Cables rise through the middle of a robot's column reducer, which is full of grease. This part stands still and keeps the two apart. Heights count upward from the reducer's lower output face.
- Reducer: 64 mm H7 bore; four M4 threads on an 84 mm circle in the lower face, with an O-ring of 66 mm bore inside them.
- A sleeve with a 63 mm bore turns round the part from 45 to 103 mm, at up to 900 rpm.
- A lip seal for a 60 mm shaft sits at 110 to 118 mm and turns with the column at 148°/s.
- A plastic liner, 53 mm outside, presses in; its 4 mm collar rests on the top end and must stay below 125 mm.
- Below, a 100 mm hole gives access.
- 400 a year.

The lip seal decides most of this part: it wants a round, smooth, hard-wearing surface. I turn the tube from C45 and induction harden it to 45 HRC or more, 1 mm deep, from 108 mm to the top. Then I grind the outside to 60 mm, finish the bore and black the tube. The ground length starts above the spigot and runs to the top, so the seal can't land on a turned surface. Grinding and blacking alone leave C45 at about 200 HB, and a lip seal wants at least 45 HRC, or it wears a groove and lets grease through to the cables. The hardening comes before the grinding because its heat can warp so thin a tube. The bore and its top chamfer are finished after it too, so the liner's seat stays true and the top edge is still thick when it is heated.

The tube leaves 1.5 mm to the sleeve that turns round it. With the liner's 53 mm bore the wall is 3.5 mm. It ends at 119 mm, just past the seal, and the liner's collar then reaches 123 mm. A 1.5 mm chamfer at the top leads the tube into the seal from below.

A spigot 6 mm long and 0.03 mm under the 64 mm bore centres it. The 94 mm flange, 4 mm thick, covers the O-ring and takes the four M4 screws. It passes the 100 mm hole.

The model, in FreeCAD:

```python
"""Cable tube."""

import math
import FreeCAD as App
import Part
from FreeCAD import Vector

LEAD = 0.5  # lead-in chamfer
PLAY = 0.03  # comes off every pilot and shaft that slides into its seat
CLEAR = {3: 3.4, 4: 4.5, 5: 5.5, 6: 6.6, 8: 9, 10: 11, 12: 13.5, 16: 18}
BASE_TOP = 160
REDUCER_BORE = 64  # hollow cycloidal
CARRIER_PILOT = 3
TUBE_D = 60  # ground, after induction hardening to 45 HRC or more, 1 mm deep, from z = 108 to the top
TUBE_BORE = 53
TUBE_FLANGE = (94, 4)
TUBE_PCD = 84
TUBE_TOP = 276


def polar(r, angle):
    return r * math.cos(math.radians(angle)), r * math.sin(math.radians(angle))


def circle_of(z, pcd, count):
    """A bolt circle that straddles the x axis."""
    return [Vector(*polar(pcd / 2, (k + 0.5) * 360 / count), z) for k in range(count)]


def chamfered(points):
    """The corners of a turned section; a third number chamfers that corner."""
    corners = []
    for before, p, after in zip(points[-1:] + points, points, points[1:] + points[:1]):
        for q in (before, after)[: len(p) - 1]:
            share = p[2] / math.dist(p[:2], q[:2]) if len(p) == 3 else 0
            corners.append((p[0] + (q[0] - p[0]) * share, p[1] + (q[1] - p[1]) * share))
    return corners


def revolved(points):
    """Revolves the section (r, z) about the z axis."""
    corners = [Vector(r, 0, z) for r, z in points]
    face = Part.Face(Part.makePolygon(corners + corners[:1]))
    return face.revolve(Vector(0, 0, 0), Vector(0, 0, 1), 360)


def pilot_r(d, play=PLAY):
    return (d - play) / 2


TUBE_L = TUBE_TOP - BASE_TOP + CARRIER_PILOT
TUBE_SECTION = [
    (TUBE_BORE / 2, -TUBE_FLANGE[1], 2),
    (TUBE_FLANGE[0] / 2, -TUBE_FLANGE[1], LEAD),
    (TUBE_FLANGE[0] / 2, 0, LEAD),
    (pilot_r(REDUCER_BORE), 0),
    (pilot_r(REDUCER_BORE), 6, LEAD),
    (TUBE_D / 2, 6),
    (TUBE_D / 2, TUBE_L, 1.5),
    (TUBE_BORE / 2, TUBE_L, 1.5),
]

piece = revolved(chamfered(TUBE_SECTION))
screws = [
    Part.makeCylinder(CLEAR[4] / 2, TUBE_FLANGE[1] + 2, place)
    for place in circle_of(-TUBE_FLANGE[1] - 1, TUBE_PCD, 4)
]

result = piece.cut(screws)
Part.show(result)
```
